The base is the fixed body of a linear motor axis; from the middle of its underside (x across, y along, z up, mm) it stands on 16 M6 at x ±46, pitch 96, with 6 mm dowels at (46, ±288). It carries 15 × 700 rails at x ±72, z 25, M4 at pitch 60; an 80 × 672 magnet track at z 17.5, M4 at x ±35.5, pitch 48, 4 mm dowels at x −35.5, y −240, −48, 192; a scale at x 48 and limit magnets at x 57, both at z 18.5; rubber strips 3.5 × 8 with tops at z 51; and end plates 716 apart, on M6 at x ±73, z 15 and 4 mm dowels at x ±46, z 9. The magnets lift with 1,820 N, a blow pulls one end's two M6 with 4.8 kN, air arrives at x 0, z 9, M4 nuts slide along both sides, a carriage passes at x ±98.5, and 300 are made yearly.

The section is constant and long, and a solid blank would weigh 194 × 50 × 716 mm × 2.7 g/cm³ = 18.8 kg. So it is a hollow 6063 extrusion, with its underside, its seats and the two rail shoulders milled true.

The deeper chambers lie between the screw rows, and a shallow pair runs below the rail threads, so every thread has solid metal round it. A shoulder 3 mm high inside each rail seat gives the rail an edge to be pressed against, so the two rails come out parallel. The sides stand at x ±97, 1.5 mm from the carriage, with 5 mm walls rebated at the top for the strips.

The middle chamber is the air duct. Two 5 mm vents at y ±347 open it beyond the track's ends. Each side groove has a 5 mm mouth and is 7.3 mm high inside, so an M4 nut, 7 mm across its flats, slides but can't turn. The end threads are 14.5 mm deep for the blow.

The model, in FreeCAD:

```python
"""Base."""

import math
import FreeCAD as App
import Part
from FreeCAD import Vector

BODY_L = 744
BODY_W = 194
SIDE = BODY_W / 2
PITCH = {2: 0.4, 3: 0.5, 4: 0.7, 5: 0.8, 6: 1}
LEAD_IN = 0.3
DOWEL_FIT = 0.02  # dowel holes are reamed so much under size in the base, and over size in what comes off it
MOUNT_X = 46
MOUNT_PITCH = 96
MOUNT_COUNT = 8
MOUNT_THREAD = 10.5
PLATE_DOWEL = 6
PLATE_DOWEL_L = 16
PLATE_DOWEL_Y = 3 * MOUNT_PITCH
END_T = 14
BASE_L = BODY_L - 2 * END_T
WALL_H, WALL_T, WALL_TIP = 50, 5, 3
SLOT_H, SLOT_MOUTH, SLOT_LIP, SLOT_W, SLOT_DEEP = 14, 5, 2, 7.3, 4.5  # T-slot that keeps an ISO 4032 M4 nut from turning
TRACK_SEAT, FLOOR_H, GUTTER_H, RAIL_SEAT, SHOULDER_H = 17.5, 18.5, 22, 25, 28
PLINTH_IN, PLINTH_OUT, TRACK_PLAY, WEB = 60, 83, 0.2, 3.5
CHAMBERS = [(10.5, 30.5, 14), (52, 65.5, 14), (69, 87, 8)]  # from x, to x, up to
DUCT_W, DUCT_H, VENT_D, VENT_Y = 14, 14, 5, 347  # air duct and its two vents
PROFILE_R, CHAMBER_R = 0.5, 2
STRIP_H = 8
STRIP_PROUD = 1
END_SCREW_X = 73
END_SCREW_H = 15
END_THREAD = 14.5
END_DOWEL, END_DOWEL_L, END_DOWEL_H = 4, 12, 9
RAIL_X = 72
RAIL_W = 15
RAIL_PITCH = 60
RAIL_HOLES = 12
RAIL_THREAD = 11.5
YOKE_W = 80
YOKE_T = 4
YOKE_SHORT = 192
YOKE_LONG = 288
YOKE_SCREW_X, YOKE_SCREW_PITCH, YOKE_THREAD, YOKE_DOWEL, YOKE_DOWEL_L = 35.5, 48, 9.5, 4, 10


def row(count, pitch):
    """Evenly spaced places about zero."""
    return [(i - (count - 1) / 2) * pitch for i in range(count)]


def both(value):
    return (-value, value)


MOUNT_HOLES = [(x, y) for x in both(MOUNT_X) for y in row(MOUNT_COUNT, MOUNT_PITCH)]
PLATE_DOWELS = [(MOUNT_X, y) for y in both(PLATE_DOWEL_Y)]
RAIL_SCREWS = [(x, y) for x in both(RAIL_X) for y in row(RAIL_HOLES, RAIL_PITCH)]
TRACK_L = 2 * YOKE_SHORT + YOKE_LONG
SHORT_YOKES, LONG_YOKE = [y - YOKE_LONG / 2 for y in row(2, YOKE_SHORT)], (TRACK_L - YOKE_LONG) / 2
YOKE_DOWELS = [(-YOKE_SCREW_X, y) for y in (*SHORT_YOKES, LONG_YOKE)]
END_SCREWS = [(x, END_SCREW_H) for x in both(END_SCREW_X)]
END_DOWELS = [(x, END_DOWEL_H) for x in both(MOUNT_X)]
PLATE_DOWEL_DEEP, END_DOWEL_DEEP, YOKE_DOWEL_DEEP = PLATE_DOWEL_L / 2, END_DOWEL_L / 2, YOKE_DOWEL_L - YOKE_T


def mirrored(half):
    return half + [(-x, y, r) for x, y, r in reversed(half)]


def box_corners(x0, y0, x1, y1, r=0):
    return [(x0, y0, r), (x1, y0, r), (x1, y1, r), (x0, y1, r)]


def base_outline():
    """Section of the base."""
    r, lip, wall, ledge = PROFILE_R, SIDE - SLOT_LIP, SIDE - WALL_T, WALL_H + STRIP_PROUD - STRIP_H
    mouth, room, track = SLOT_MOUTH / 2, SLOT_W / 2, YOKE_W / 2 + TRACK_PLAY
    side = [(SIDE, 0, 0), (SIDE, SLOT_H - mouth, r), (lip, SLOT_H - mouth, r), (lip, SLOT_H - room, r),
            (lip - SLOT_DEEP, SLOT_H - room, r), (lip - SLOT_DEEP, SLOT_H + room, r), (lip, SLOT_H + room, r),
            (lip, SLOT_H + mouth, r), (SIDE, SLOT_H + mouth, r), (SIDE, WALL_H, r), (SIDE - WALL_TIP, WALL_H, r),
            (SIDE - WALL_TIP, ledge, 0), (wall, ledge, r), (wall, GUTTER_H, CHAMBER_R), (PLINTH_OUT, GUTTER_H, r),
            (PLINTH_OUT, RAIL_SEAT, 0)]
    edge = RAIL_X - RAIL_W / 2
    shoulder = [(edge, RAIL_SEAT, 0), (edge, SHOULDER_H, 0), (PLINTH_IN, SHOULDER_H, r)]
    floor = [(PLINTH_IN, FLOOR_H, 0), (track, FLOOR_H, 0), (track, TRACK_SEAT, 0)]
    return mirrored(side + shoulder + floor)


def base_chambers():
    pairs = [box_corners(min(s * a, s * b), WEB, max(s * a, s * b), top, CHAMBER_R) for a, b, top in CHAMBERS for s in both(1)]
    return [box_corners(-DUCT_W / 2, WEB, DUCT_W / 2, DUCT_H, CHAMBER_R), *pairs]


def yoke_holes(length):
    return [(x, y) for x in both(YOKE_SCREW_X) for y in row(length // YOKE_SCREW_PITCH, YOKE_SCREW_PITCH)]


def outline(corners):
    """A face through the square corners, each rounded by its radius, at the base's -y end."""
    points = [Vector(x, -BASE_L / 2, z) for x, z, r in corners]
    bends = []
    for i, p in enumerate(points):
        r = corners[i][2]
        back = (points[i - 1] - p).normalize()
        ahead = (points[(i + 1) % len(points)] - p).normalize()
        middle = p + (back + ahead) * (r * (1 - math.sqrt(0.5)))
        bends.append((p + back * r, middle, p + ahead * r, r))
    edges = []
    for i, (start, middle, end, r) in enumerate(bends):
        if r:
            edges.append(Part.Arc(start, middle, end).toShape())
        edges.append(Part.LineSegment(end, bends[(i + 1) % len(bends)][0]).toShape())
    return Part.Face(Part.Wire(edges))


def drill_depth(thread, depth):
    return depth + 3 * PITCH[thread]


def blind_hole(d, depth, core=None, core_depth=None, lead_in=0):
    """A drilled hole under z = 0, opened to d down to depth, with the drill's point."""
    r, c, deep = d / 2, (core or d) / 2, core_depth or depth
    mouth = [(r + lead_in, 0), (r, -lead_in)] if lead_in else [(r, 0)]
    step = [(r, -depth), (c, -depth)] if core else []
    profile = [(0, 0), *mouth, *step, (c, -deep), (0, -deep - c / math.tan(math.radians(70))), (0, 0)]
    face = Part.Face(Part.makePolygon([Vector(x, 0, z) for x, z in profile]))
    return face.revolve(Vector(0, 0, 0), Vector(0, 0, 1), 360)


def tapped(thread, depth):
    return blind_hole(thread, depth, thread - PITCH[thread], drill_depth(thread, depth))


def facing(origin, normal):
    """The place of a hole or screw whose axis leaves a face along normal."""
    return App.Placement(Vector(*origin), App.Rotation(Vector(0, 0, 1), normal))


def placed(hole, places):
    return [hole.transformed(place.toMatrix()) for place in places]


UP = Vector(0, 0, 1)
DOWN = Vector(0, 0, -1)
ALONG = Vector(0, BASE_L, 0)

base = outline(base_outline()).extrude(ALONG)
base = base.cut([outline(chamber).extrude(ALONG) for chamber in base_chambers()])

holes = placed(tapped(4, RAIL_THREAD), [facing((x, y, RAIL_SEAT), UP) for x, y in RAIL_SCREWS])
holes += placed(tapped(4, YOKE_THREAD), [facing((x, y, TRACK_SEAT), UP) for x, y in yoke_holes(TRACK_L)])
holes += placed(blind_hole(YOKE_DOWEL - DOWEL_FIT, YOKE_DOWEL_DEEP + 1, lead_in=LEAD_IN),
                [facing((x, y, TRACK_SEAT), UP) for x, y in YOKE_DOWELS])
holes += [Part.makeCylinder(VENT_D / 2, 2 * WEB, Vector(0, y, TRACK_SEAT), DOWN) for y in both(VENT_Y)]
holes += placed(tapped(6, MOUNT_THREAD), [facing((x, y, 0), DOWN) for x, y in MOUNT_HOLES])
holes += placed(blind_hole(PLATE_DOWEL - DOWEL_FIT, PLATE_DOWEL_DEEP + 1, lead_in=LEAD_IN),
                [facing((x, y, 0), DOWN) for x, y in PLATE_DOWELS])
for end in both(1):
    holes += placed(tapped(6, END_THREAD),
                    [facing((x, end * BASE_L / 2, z), Vector(0, end, 0)) for x, z in END_SCREWS])
    holes += placed(blind_hole(END_DOWEL - DOWEL_FIT, END_DOWEL_DEEP + 1, lead_in=LEAD_IN),
                    [facing((x, end * BASE_L / 2, z), Vector(0, end, 0)) for x, z in END_DOWELS])

result = base.cut(holes)
Part.show(result)
```
